A tracked mower's side wall is a flat 5 mm steel plate that carries the track on its outer side. This part stiffens the wall from inside. Sizes are from the machine's nose (x) and the ground (z).

- Load enters through two outside gussets at x 312 and x 478, z 158 to 234. Each brings up to 83 N·m, bending the wall sideways.
- The load must reach an 18 mm cross bar at (559, 422), and a tray whose floor underside is at z 300 and whose front face is at x 715.
- Keep clear of a gearbox: radius 48 about (641, 327), radius 55 about (654, 388), radius 11 about (625, 285) and (685, 299).
- Keep clear of a 25 mm boss at (395, 307), and of wall slots above z 340 that end at x 532.
- Moving bolt ends pass 9 mm inside the wall.
- 2,400 a year, left and right; outdoor use.

Only 9 mm is free inside the wall, so the brace is a flat plate, laser-cut from 6 mm S355. That leaves 3 mm to the bolt ends. One outline serves both sides.

Posts 28 and 40 mm wide stand behind the gussets. On the narrower one, wall and brace welded together are 11 mm thick: 83,400 / (28 × 11² / 6) = 148 MPa. The 5 mm wall alone would see about 713 MPa on the same strip, twice its yield.

The 40 mm band climbs from the rear post to the cross bar, which passes through an 18.4 mm hole. It stays behind solid wall, beside the slots. A 28 mm band joins both posts, dips under the gearbox with at least 1.5 mm to spare, then ends flush under the tray's floor. A 16 mm hook runs up the tray's front, so the tray is held on two faces.

The part in build123d (millimetres):

```python
"""Wall brace. It lies inside the wall, behind both gussets, and leads the track's overhang into the tie bar and the tray. It is drawn flat: x runs from the nose, y is the height above the ground, and z is the thickness."""

import math
from build123d import *

BODY_L = 886
BODY_H = 561
TIE_BAR = (559, 422)
TIE_BAR_D = 18
BRACE_T, BRACE_W, BRACE_POST, BRACE_FOOT, BRACE_Z, BRACE_KNEE = 6, 28, 40, 190, 245, 330
BRACE_TAIL, BRACE_HOOK = [(620, 252), (680, 271), (780, 290)], 16  # under the gearbox to the tray, and up its front
TRAY_X = 715
TRAY_Z = 300
GUSSET_X = (312, 478)


def polar(r, angle, centre=(0, 0)):
    return centre[0] + r * math.cos(math.radians(angle)), centre[1] + r * math.sin(math.radians(angle))


def wrap(circles):
    """For each (centre, radius) in anticlockwise order: the angles at which a band meets and leaves it."""
    leaves = []
    for (a, ra), (b, rb) in zip(circles, circles[1:] + circles[:1]):
        leaves.append(math.degrees(math.atan2(b[1] - a[1], b[0] - a[0]) - math.acos((ra - rb) / math.dist(a, b))))
    return [(on, on + (off - on) % 360) for on, off in zip(leaves[-1:] + leaves, leaves)]


def hull(circles, grow=0):
    """The face inside a band round circles."""
    spans = [(c, r + grow, on, off) for (c, r), (on, off) in zip(circles, wrap(circles))]
    with BuildSketch() as face:
        with BuildLine():
            for (c, r, on, off), (c2, r2, on2, _) in zip(spans, spans[1:] + spans[:1]):
                ThreePointArc(polar(r, on, c), polar(r, (on + off) / 2, c), polar(r, off, c))
                Line(polar(r, off, c), polar(r2, on2, c2))
        make_face()
    return face.sketch


def holes(d, *spots):
    with BuildSketch() as face:
        with Locations(*spots):
            Circle(d / 2)
    return face.sketch


THROUGH = (0, 0, 1)

front, rear = [[(x, BRACE_FOOT), (x, BRACE_Z)] for x in GUSSET_X]
hook = [(TRAY_X - BRACE_HOOK / 2, z) for z in (TRAY_Z - BRACE_HOOK, BRACE_KNEE)]
with BuildPart() as brace:
    with BuildSketch():
        for width, path in ((BRACE_W, [*front, rear[1], *BRACE_TAIL]), (BRACE_POST, [*rear, (TIE_BAR[0], BRACE_KNEE), TIE_BAR]), (BRACE_HOOK, hook)):
            for a, b in zip(path, path[1:]):
                add(hull([(a, width / 2), (b, width / 2)]))
        with Locations((TRAY_X, TRAY_Z)):
            Rectangle(BODY_L, BODY_H, align=(Align.MIN, Align.MIN), mode=Mode.SUBTRACT)
        add(holes(TIE_BAR_D + 0.4, TIE_BAR), mode=Mode.SUBTRACT)
    extrude(amount=BRACE_T, dir=THROUGH)

result = brace.part
```
